Each door lock leaves with a key cut to its own code, 60,000 a year, and at least 10,000 codes are wanted. The blade enters a keyway 2.4 mm wide that runs from 2 mm above the plug's axis down through the plug's underside, 6.32 mm below it. There the bore that the plug turns in, 12.7 mm across, closes the keyway. Vee wards of 90° reach in from the left at heights 1.9 and −2.1, to 0.3 mm short of the middle, and from the right at 0.5 and −4.8, to 0.3 and 0.4 mm short of it. Five pins with 90° points press down 5, 8.7, 12.4, 16.1 and 19.8 mm behind the plug's face. They come in seven lengths, so the key must hold their points at heights from −1.2 to 1.2 in steps of 0.4. A cam closes the keyway 25.3 mm back, and its tongue fills the last 1.1 mm above height −1. Finger and thumb turn the key two full turns; it lives in a pocket.

Pocket wear and a clean cut suit nickel silver. The blank is stamped 2.2 mm thick, which leaves 0.1 mm a side in the keyway, then grooved and cut to code.

Seven heights at five pins give 16,807 codes. Each cut has a 1.2 mm flat and 45° flanks, to match the pins' points. Between neighbouring flats lie 2.5 mm, so even the largest step, 2.4 mm, fits and any code can be cut. This one reads 0.4, −0.8, 0.8, −0.4 and 1.2.

The blade fills heights −6.2 to 1.6. Its lower corners clear the bore by 0.05 mm, so the pins can press the key down no further than that. Four vee grooves clear the wards by 0.15 mm, and a plain vee cutter reaches them from the two sides.

It is 25 mm long, 0.3 mm short of the cam. The tip slopes down from the last cut, which takes it under the cam's tongue and lets it lift the pins on the way in. A shoulder 2 mm high stops it at the plug's face. The bow is 24 mm across, with a 5 mm hole for a ring.

The model, in FreeCAD:

```python
"""Key."""

import FreeCAD as App
import Part
from FreeCAD import Vector

SLIT = 0.6  # the wards leave a straight way for the saw
WARDS = [(-1, 1.9, -SLIT / 2), (1, 0.5, SLIT / 2), (-1, -2.1, -SLIT / 2), (1, -4.8, 0.4)]  # side, height and reach of each vee
CHAMBERS = [5 + 3.7 * i for i in range(5)]
CUTS = {pin: 1.2 - 0.4 * i for i, pin in enumerate("ABCDEFG")}  # seven depths in five chambers give 16807 codes
CODE = "CFBEA"  # this lock's; each lock is pinned, and its keys cut, to a code of its own
KEY_T, KEY_PLAY, KEY_L, KEY_FOOT, KEY_TOP, CUT_FLAT, RUN_OUT = 2.2, 0.15, 25, -6.2, 1.6, 1.2, -1.5
BOW_X, BOW_D, BOW_HOLE_X, BOW_HOLE_D, KEY_SHOULDER = -17, 24, -23, 5, 2
GROOVES = [(side, min(y, KEY_TOP), KEY_T / 2 + KEY_PLAY - side * reach - max(y - KEY_TOP, 0)) for side, y, reach in WARDS]


def polygon_face(points):
    """A flat face inside the closed outline through the points."""
    return Part.Face(Part.makePolygon([*points, points[0]]))


def plate(outline, thickness):
    """A plate with the given XY outline, centred on Z = 0."""
    face = polygon_face([Vector(x, y, -thickness / 2) for x, y in outline])
    return face.extrude(Vector(0, 0, thickness))


def key_blank():
    """The key's side view: X runs from the shoulder to the tip."""
    middle, shoulder = (KEY_FOOT + KEY_TOP) / 2, KEY_TOP + KEY_SHOULDER
    tip = [(KEY_L - 2, KEY_FOOT), (KEY_L, KEY_FOOT + 2), (KEY_L, middle), (CHAMBERS[-1] + CUT_FLAT / 2, KEY_TOP)]
    blade = plate([(BOW_X, KEY_FOOT), *tip, (0, KEY_TOP), (0, shoulder), (BOW_X, shoulder)], KEY_T)
    bow = Part.makeCylinder(BOW_D / 2, KEY_T, Vector(BOW_X, middle, -KEY_T / 2))
    hole = Part.makeCylinder(BOW_HOLE_D / 2, 2 * KEY_T, Vector(BOW_HOLE_X, middle, -KEY_T))
    return blade.fuse(bow).cut(hole)


half, flank = CUT_FLAT / 2, 3
key = key_blank()
for x, pin in zip(CHAMBERS, CODE):
    y = CUTS[pin]
    vee = plate([(x - half, y), (x + half, y), (x + half + flank, y + flank), (x - half - flank, y + flank)], 2 * KEY_T)
    key = key.cut(vee)

for side, y, deep in GROOVES:
    tip = 0.02  # half the width of the groove's floor
    face_z = side * KEY_T / 2
    floor_z = face_z - side * (deep - tip)
    section = polygon_face([
        Vector(RUN_OUT, y - deep, face_z),
        Vector(RUN_OUT, y + deep, face_z),
        Vector(RUN_OUT, y + tip, floor_z),
        Vector(RUN_OUT, y - tip, floor_z),
    ])
    half_section = polygon_face([
        Vector(RUN_OUT, y, face_z),
        Vector(RUN_OUT, y + deep, face_z),
        Vector(RUN_OUT, y + tip, floor_z),
        Vector(RUN_OUT, y, floor_z),
    ])
    straight = section.extrude(Vector(2 * KEY_L, 0, 0))
    round_end = half_section.revolve(Vector(RUN_OUT, y, 0), Vector(0, 0, 1), 180)
    key = key.cut(straight.fuse(round_end))

result = key.removeSplitter()
Part.show(result)
```
